One bar of a robot's levelling linkage joins two parallel pins 945 mm apart and carries up to 10 kN, in pull or push. Both pins stand out from the same side, each with a double-row bearing 30 × 62 × 23.8 mm centred 26 mm from the face that holds the pin, and a 40 mm collar behind the bearing. Near the end of the swing a fixed disc of 167 mm radius lies in the bar's plane. Its centre is then 257 mm along from the first pin and 155 mm below the line through both, or 141 mm when the end stops are squeezed. The hall is dusty, the bar moves with every sack, and 300 are made a year. No permanent mould is available.

With the end stops squeezed, the disc rises 26 mm above the line between the pins, so a straight bar would hit it. I bow the shank upward: its underside runs 42 mm above that line and clears the disc by 16 mm.

The bow costs strength. The shank's middle lies 73 mm off the line, so 10 kN bends it with 730 N m. At 62 mm deep and 28 mm thick that gives about 53 MPa with the direct load. A 5 mm recess in each side takes metal from the middle of the depth, where it does least.

Sand-cast A356 in T6 keeps the moving mass low and gives this shape from a simple pattern with draft. The eyes are 100 mm across and 36 mm wide. Each is bored 62 mm for 30 mm of its width, and a 52 mm throat leaves a lip behind the bearing and passes the collar. Three M4 threads hold a cover outside.

The part in CadQuery (millimetres):

```python
"""Lower link."""

import math
import cadquery as cq

LOWER_L = 945


def polar(radius, angle, about=(0, 0)):
    return about[0] + radius * math.cos(math.radians(angle)), about[1] + radius * math.sin(math.radians(angle))


def circle_of(diameter, count, first=0):
    return [polar(diameter / 2, first + 360 * k / count) for k in range(count)]


PITCH = {3: 0.5, 4: 0.7, 5: 0.8, 6: 1, 8: 1.25, 10: 1.5, 12: 1.75, 16: 2, 20: 2.5, 24: 3}
LEAD_IN = 0.8
TAPPED = {"box": (8, 18), "swing case": (12, 27), "base cover": (6, 12), "earth": (6, 12), "hub": (16, 27), "motor 1": (12, 19), "cheek": (12, 22), "buffer": (8, 18), "clamp plate": (6, 14),
          "motor": (12, 24), "cover": (4, 12), "wrist case": (8, 22), "mast": (6, 15), "eyebolt": (20, 32)}  # size and depth in the castings
EYE_R = 50
EYE_HALF = 18
EYE_SEAT = 30
EYE_THROAT = 52
LINK_HALF = 14
LINK_RECESS = 5
LINK_BEARING = (30, 62, 23.8)  # 3206
LINK_COVER_SCREWS = circle_of(76, 3, 90)
LOWER_LINK = [(0, -38), (190, 42, 250), (LOWER_L - 190, 42, 250), (LOWER_L, -38), (LOWER_L, 42), (LOWER_L - 200, 104, 400), (200, 104, 400), (0, 42)]
LOWER_LINK_RECESS = [(70, 10, 8), (188, 56, 250), (LOWER_L - 188, 56, 250), (LOWER_L - 70, 10, 8), (LOWER_L - 70, 48, 8), (LOWER_L - 202, 90, 380), (202, 90, 380), (70, 48, 8)]


def outline(corners, plane="XY", origin=(0, 0, 0)):
    """A closed wire of straight sides and round corners."""
    points, turns = [cq.Vector(c[0], c[1], 0) for c in corners], []
    for k, (corner, p) in enumerate(zip(corners, points)):
        radius = corner[2] if len(corner) > 2 else 0
        if not radius:
            turns.append([p])
            continue
        a, b = (points[k - 1] - p).normalized(), (points[(k + 1) % len(points)] - p).normalized()
        half = a.getAngle(b) / 2
        turns.append([p + a * (radius / math.tan(half)), p + (a + b).normalized() * (radius * (1 / math.sin(half) - 1)), p + b * (radius / math.tan(half))])
    start = turns[-1][-1]
    wire = cq.Workplane(plane, origin=origin).moveTo(start.x, start.y)
    for turn in turns:
        wire = wire.lineTo(turn[0].x, turn[0].y)
        if len(turn) > 1:
            wire = wire.threePointArc(turn[1], turn[2])
    return wire.close()


def tap_drill(size, pitch):
    return round(size - pitch + 0.01, 1)


def barrel(x, radius, half, edge=3):
    """A cast boss across the arm, widest at its parting."""
    rim = x + radius - half * math.tan(math.radians(1.5))
    profile = outline([(x, -half), (rim, -half, edge), (x + radius, 0), (rim, half, edge), (x, half)])
    return profile.revolve(360, (x, 0, 0), (x, 1, 0))


def link_body(shank, recess, length):
    body = (
        outline(shank, "XZ")
        .extrude(LINK_HALF, taper=3)
        .faces("<Y").edges().fillet(5)
        .cut(outline(recess, "XZ", (0, -LINK_HALF, 0)).extrude(-LINK_RECESS, taper=30))
        .mirror("XZ", union=True)
    )
    for x in (0, length):
        body = body.union(barrel(x, EYE_R, EYE_HALF))
    return body


eyes = [(0, 0), (LOWER_L, 0)]
face = cq.Workplane("XZ", origin=(0, -EYE_HALF, 0))

# bearing seats with their lead-in
rod = (
    link_body(LOWER_LINK, LOWER_LINK_RECESS, LOWER_L)
    .copyWorkplane(face)
    .pushPoints(eyes)
    .cboreHole(EYE_THROAT, LINK_BEARING[1], EYE_SEAT)
    .faces("<Y").edges(cq.selectors.RadiusNthSelector(0)).chamfer(LEAD_IN)
)

# blind threads, drilled three pitches deeper
size, depth = TAPPED["cover"]
pitch = PITCH[size]
rod = (
    rod.copyWorkplane(face)
    .pushPoints([(x + u, z + v) for x, z in eyes for u, v in LINK_COVER_SCREWS])
    .cboreHole(tap_drill(size, pitch), size, depth, depth + 3 * pitch)
)

result = rod
```
